A robot's head turns on this part, and its cables run down through it. Heights are from the top face of the upper neck bearing.

- Two ball bearings, 35 × 47 × 7 mm, stand in a fixed housing. The upper one spans −7 to 0, the lower one −52.7 to −45.7.
- The head's hub sits from +93.2 to +107.2. Its bore is 36 mm, and two opposite radial M4 screws enter at +100.2, at 45 degrees to straight ahead.
- The drive gear sits from −87.8 to −53, bore 35.2 mm, with two opposite radial M4 screws at −81.8, fore and aft. Gear and hub must keep their angle to each other.
- Two display and camera leads pass through with USB-C plugs on, about 13 × 7 mm each.

A 40 N push at the head's centre, 209 mm up, is the worst bending. The drive peaks at 3 N m. We build 20 robots a year, with one of these in each.

Cables and bearings set the diameters, not strength. A 25.4 mm bore passes the plugs one after the other, and the 35 mm bearing seat leaves a wall of 4.8 mm. The push gives 40 N × 213 mm = 8.5 N m at the upper bearing. On the 35/25.4 section that is about 3 MPa, so 6061-T6 aluminium is ample.

It is turned from thick-walled tube, 195 mm long. Above the upper bearing it steps out to 40 mm. That shoulder rests on the bearing's inner ring and carries the head's weight. At the top a 36 mm spigot, 0.04 mm under size, centres the hub, and the step below it sets the hub's height.

The seat runs at 35 mm to the lower end, so bearings and gear all slide on from below. Cross holes for M4 threads at both ends, 45 degrees apart, fix the angle between gear and hub. The bore's edges are bevelled by 1 mm to spare the cables.

The part in CadQuery (millimetres):

```python
"""Neck tube, upright. z = 0 is its lower end, 87.8 mm below the top face of the upper neck bearing; the constants ending in _Z are heights above the floor."""

import math
import cadquery as cq

SEAM_Z = 1038
STUB_SCREW_Z = 1045
PLATE = 3.04
CASTOR_H = 55
POST_L = 163
CHASSIS_Z = CASTOR_H + PLATE  # top faces
DECK_Z = CHASSIS_Z + POST_L + PLATE
MAST_L = 661
NECK_PLATE_Z = DECK_Z + MAST_L + PLATE
NECK_BEARING = (35, 47, 7)  # 6807
HOUSING_FLOOR = 4
NECK_SPACER_L = 38.7
LOW_BEARING_Z = NECK_PLATE_Z + HOUSING_FLOOR
HIGH_BEARING_Z = LOW_BEARING_Z + NECK_BEARING[2] + NECK_SPACER_L
TUBE_Z, TUBE_D, TUBE_BORE, TUBE_SPIGOT_D, TUBE_SCREW_Z = 857, 40, 25.4, 36, 863
NECK_HUB_T = 14
NECK_HUB_PLAY = 0.04
HUB_SCREW_ANGLES = (45, 225)

AHEAD = (-1, 0, 0)
HUB_SCREW_WAYS = [(math.cos(math.radians(a)), math.sin(math.radians(a)), 0) for a in HUB_SCREW_ANGLES]


def turned(*outline):
    """A round body from its half outline (radius, z)."""
    return cq.Workplane("XZ").polyline(outline).close().revolve(360, (0, 0), (0, 1))


bore, seat, spigot = TUBE_BORE / 2, NECK_BEARING[0] / 2, (TUBE_SPIGOT_D - NECK_HUB_PLAY) / 2
shoulder, neck, top = HIGH_BEARING_Z + NECK_BEARING[2] - TUBE_Z, SEAM_Z - TUBE_Z, SEAM_Z + NECK_HUB_T - TUBE_Z
tube = turned((bore, 1), (bore + 1, 0), (seat - 0.8, 0), (seat, 0.8), (seat, shoulder), (TUBE_D / 2, shoulder), (TUBE_D / 2, neck), (spigot, neck), (spigot, top - 0.8),
              (spigot - 0.8, top), (bore + 1, top), (bore, top - 1))
for z, way in ((TUBE_SCREW_Z - TUBE_Z, AHEAD), (STUB_SCREW_Z - TUBE_Z, HUB_SCREW_WAYS[0])):  # these clock gear and hub to each other
    screw_plane = cq.Plane(origin=(0, 0, z), xDir=(0, 0, 1), normal=way)
    tube = tube.cut(cq.Workplane(screw_plane).circle(4 / 2).extrude(TUBE_D / 2, both=True))

result = tube
```
